A prosthetic hand turns in its wrist on a hollow journal, and something has to keep it from pulling out. Measure from the rear face of the wrist's polymer bush, along the axis away from the hand. The journal sticks out 4.5 mm there, with an M14 × 0.75 outside thread; its 10 mm bore carries a plug and must stay open. The bush's flange has a 15 mm hole and is 23 mm across. It stands still while the journal turns up to 170° each way. All this lies in a round well 27 mm wide and 5 mm deep, open only at the rear. A 10 kg bag and the hand pull with 103 N, and the wrist's eight sprung detent balls always push the hand outward with 23 N each, 184 N more. The wrist's end play is set here at assembly and must then stay. Expect sweat. 200 a year.

The end play has to be adjustable, so this is a nut, fixed with thread lock once set. It uses the whole 4.5 mm of thread, six pitches, and ends inside the 5 mm well.

The well is open only from behind, so the nut must take a socket spanner. A 17 mm hexagon leaves 3.7 mm at its corners for the spanner's wall. Its corners alone would make a poor running face, so the front 1.8 mm is a round flange of 22 mm. On the bush it bears between 15 and 22 mm, about 203 mm², so the 287 N of pull and detent balls together are only 1.4 MPa.

303 stainless stands sweat and cuts cleanly. The nut is turned and tapped on the bar in one clamping, which keeps the running face square to the thread; the hexagon is milled afterwards.

CAD program (CadQuery, mm):

```python
"""Lock ring. A flange nut for a 17 mm socket spanner. It runs on the rear bush and sets the wrist's end play; thread-locked.
Z points to the hand: the nut's rear end is at z = 0, and its running face, on the bush's rear face, at z = 4.5."""

import math

import cadquery as cq

JOURNAL_THREAD = 14
LOCK_T, LOCK_FLATS, LOCK_COLLAR = 4.5, 17, (22, 1.8)

ring = (
    cq.Workplane("XY")
    .polygon(6, LOCK_FLATS / math.cos(math.pi / 6))
    .extrude(LOCK_T)
    .faces(">Z")
    .workplane()
    .circle(LOCK_COLLAR[0] / 2)
    .extrude(-LOCK_COLLAR[1])
    .faces(">Z")
    .workplane()
    .hole(JOURNAL_THREAD)
)

result = ring
```
